We need 80 small levers a year, two per drone, to turn an aileron from a pushrod. Measure everything from the aileron's hinge axis: aft and down.

The aileron's flat underside is 6.1 mm below the axis. It has a slot for the lever from 6.85 to 19.15 mm aft, 2 mm wide and 3.15 mm deep, meant for glue. The pushrod is 1.2 mm spring wire whose bent end passes through the lever sideways; the middle of its straight run lies 2.5 mm outside the lever's face. The servo's own arm is 11 mm long and the aileron should turn degree for degree with it, equally both ways. The wire pulls fore and aft, with 16 N if the servo stalls.

It hangs in the open airflow under the wing, in dry air and mostly in shade.

Equal travel both ways puts the eye straight below the hinge, and equal angles set it 11 mm down, the same as the servo's arm. The slot lies behind that point, so the lever reaches forward from its tab.

The tab is 12 mm long and 3 mm deep, which leaves 0.15 mm for glue at each end. A foot behind it also bears on the underside.

At the tab's front the lever is 5.2 mm high and 1.5 mm thick. The 16 N acts about 2.2 mm off its middle: 35 N mm over 6.8 mm³ gives 5 MPa, and the direct pull adds 2 MPa. Those 7 MPa are low for PETG, but the wire also runs 3.25 mm beside the lever's mid-plane. If the eye holds the bent end stiffly, this bends the lever sideways: 52 N mm over 1.95 mm³ adds 27 MPa. The worst case at a stall is then 34 MPa, against about 45 for PETG: it holds, but with only a third to spare.

Printed flat, its layers run along the lever. The 1.3 mm eye is drilled to size, because play there becomes play in the aileron.

The model, in CadQuery:

```python
"""Aileron horn. x runs aft from the wing's leading edge and y up from its flat underside: the hinge axis is at (127, 6.1)."""

import cadquery as cq

GLUE = 0.15  # bond line
HORN_T = 1.5
MICRO_W = 12.2
HINGE_Y = 127
HINGE_Z = MICRO_W / 2
CRANK_R = 11
WIRE_HOLE = 1.3
HORN_TAB = (HINGE_Y + 7, HINGE_Y + 19)

horn = (
    cq.Workplane("XY")
    .polyline([
        (HINGE_Y - 1, HINGE_Z - CRANK_R + 1.5), (HINGE_Y + 1, HINGE_Z - CRANK_R - 2), (HORN_TAB[1] + 3, -1.5), (HORN_TAB[1] + 3, -GLUE), (HORN_TAB[1], -GLUE),
        (HORN_TAB[1], 3), (HORN_TAB[0], 3), (HORN_TAB[0], -GLUE), (HINGE_Y + 3, -GLUE),
    ])
    .close()
    .extrude(HORN_T)
    .moveTo(HINGE_Y, HINGE_Z - CRANK_R)
    .circle(2.5)
    .extrude(HORN_T)
    .moveTo(HINGE_Y, HINGE_Z - CRANK_R)
    .circle(WIRE_HOLE / 2)
    .cutThruAll()
)

result = horn
```
